A potentiometer reads the angle of a gimbal axis on a drone. It sits over the end of the axis, above a belt pulley, and this bracket holds it there.

- Datum: the axis, and the plane of the post tops.
- Two posts of 6 mm diameter with M3 threads stand at radius 39, 75° apart. The belt and its servo take up the other side.
- The potentiometer has a 22 mm body on the outer side and a 9.5 mm threaded bush, 5.5 mm long, which points down to the pulley. Its nut is 2.4 mm thick and 12.7 mm across flats.
- Its shaft is fixed to the pulley, so the body must be able to centre itself before it is tightened.
- Load: 16 g, up to 1.5 N in a hard landing, and the potentiometer's slight drag.
- Light and cheap; 60 a year, outdoors.

With 1.5 N to carry, mass and cost decide, not strength. I rout the bracket from 2 mm phenolic laminate, which needs no finish.

The shape is a V. Two arms 10 mm wide run from the axis to the posts, and a 24 mm disc at their root gives the 22 mm body a full seat. Small fillets ease the corners where arms and disc meet. The belt's side stays open.

The disc's centre overhangs the line between the posts by 31 mm. Both arms together have 13 mm⁴, so 1.5 N bends them by about 0.15 mm, only for the moment of landing.

At 2 mm the plate leaves 3.5 mm of bush for the 2.4 mm nut. The bush hole is 9.6 mm and the post holes are 3.2 mm. That play lets the potentiometer settle on the shaft's own centre before the screws are tightened.

The part in build123d (millimetres):

```python
"""Potentiometer bracket."""

import math
from build123d import *

THICK = 2
HOLE = 3.2
POT_POST_R = 39
POT_SPREAD = 75
BUSH_D = 9.5  # 3/8-32 panel bushing


def polar(r, angle):
    return r * math.cos(math.radians(angle)), r * math.sin(math.radians(angle))


def holes(spots, d=HOLE):
    with Locations(*spots):
        Circle(d / 2, mode=Mode.SUBTRACT)


def pot_posts(first):
    return [polar(POT_POST_R, first), polar(POT_POST_R, first + POT_SPREAD)]


with BuildPart() as p:
    with BuildSketch() as s:
        Circle(12)
        for a in (0, POT_SPREAD):
            with Locations(polar(POT_POST_R / 2, a)):
                SlotCenterToCenter(POT_POST_R, 10, rotation=a)
        fillet([v for v in s.vertices() if abs(math.hypot(v.X, v.Y) - 12) < 0.01], 1.7)
        holes(pot_posts(0))
        holes([(0, 0)], BUSH_D + 0.1)
    extrude(amount=THICK)

result = p.part
```
